Please design the fixed axle for a tape guide roller. Heights are in mm from the top of the cast aluminium deck.

The deck has a reamed 2.97 hole, 5 deep and open below. The roller runs on two ball bearings, each with a 3.00 bore and 3 long. The lower one starts at 5.3 and the upper one ends at 21.2. A spring under the lower bearing pushes the stack up with about 2 N.

The roller's height must be adjustable from above by a few tenths and then stay put. A circuit board lies at 24.4.

The tape pulls with up to 1 N and wraps at most half round, so the side load is up to 2 N at 13.25. The axle must stay upright, or the tape wanders. Four per drive, 80,000 a year.

Adjustment from above against a spring suggests a nut, so the post has three zones. The foot is 3.00 mm across and 6 mm long, a press fit in the 2.97 mm hole, with a small lead at its end. Above it the journal is ground to 2.99 mm, so both bearings can slide as the height is set. The top 3.3 mm is M2.5 for the nut, which pushes the bearings down against the spring. The spring's 2 N are too little to keep the nut from creeping, so a drop of thread lock on its upper side holds it once the height is set.

The journal's full diameter ends at 20.1 mm, 0.4 mm past the middle of the upper bearing, so that its balls are still backed. The whole post is 28.7 mm long and ends at 23.7 mm, under the board.

Two newtons at 13.25 mm give 26.5 / 2.65 = 10 MPa at the foot and bend the post about 0.002 mm. It is 304 stainless, cold-headed with a rolled thread; only foot and journal are ground.

The model, in OpenSCAD:

```openscad
// Roller post. Its foot is pressed into the deck; the nut on its M2.5 end slides the bearings on the journal, against a spring. z = 0 is the foot's lower end, 5 below the deck's top.

$fn = 96;

POST_D = 3;
POST_JOURNAL = 2.99;
POST_FOOT = 6;
POST_L = 28.7;
POST_THREAD = 3.3;

// A round piece from its (r, z) outline.
module turned(profile) {
    rotate_extrude() polygon(profile);
}

step = POST_L - POST_THREAD;
r = POST_D / 2;
journal = POST_JOURNAL / 2;

turned([
    [0, 0],
    [r - 0.2, 0],
    [r, 0.4],
    [r, POST_FOOT],
    [journal, POST_FOOT],
    [journal, step - 0.3],
    [1.25, step],
    [1.25, POST_L],
    [0, POST_L]
]);
```
